Each end of a robot car's tie bar needs a small swivel, on which the steering arm's plastic eye turns. Two per car, 6,000 a year.

Take the eye's centre as datum, with z along the bolt.
- The eye is nylon, 3 mm thick. Its spherical seat is 6.5 mm across, behind lips of 6.2 mm on both faces. The swivel is snapped in by hand and must stay in.
- The tie bar's upper face is at z = −2.9. The swivel stands on it and sets this height.
- An M2.5 bolt clamps the swivel to the bar. Its 5 mm head is on the side away from the bar.
- The eye turns ±45° about the bolt and tilts by a few degrees.
- The side force is up to 3.5 N.
- There is no lubrication or upkeep.

The seat and its lips fix the diameter within narrow limits. At 6.4 mm the ball has 0.1 mm of play in the seat and is 0.2 mm larger than the lips, so it snaps in and stays.

The side under the bolt's head is cut flat at z = 2.4. That gives the head a seat and keeps it 0.9 mm above the eye, which can therefore tilt. On the other side a neck, 4.4 mm across, runs down to z = −2.9 and stands on the bar. Neck and ball are one piece, so no loose spacer can be forgotten. A 1 mm radius joins them.

The bore is 2.6 mm, close on the bolt, which leaves a neck wall of 0.9 mm.

Every surface is round about one axis, so the ball is drilled, turned and parted from brass bar. Brass runs dry on nylon and doesn't rust.

The part in build123d (millimetres):

```python
"""Ball."""

from build123d import *

BALL_D, BALL_W, BALL_BORE = 6.4, 4.8, 2.6
BALL_NECK_D, BALL_NECK_Z, BALL_NECK_R = 4.4, -2.9, 1  # the neck stands on the tie bar's upper face

with BuildPart() as ball:
    with BuildSketch(Plane.XZ) as half:
        Circle(BALL_D / 2)
        Rectangle(BALL_D, BALL_W, align=(Align.MIN, Align.CENTER), mode=Mode.INTERSECT)
        Rectangle(BALL_NECK_D / 2, -BALL_NECK_Z, align=(Align.MIN, Align.MAX))
        fillet(half.vertices().filter_by_position(Axis.X, 1, BALL_D).sort_by(Axis.Y)[1], BALL_NECK_R)
    revolve(axis=Axis.Z)
    Hole(BALL_BORE / 2)

result = ball.part
```
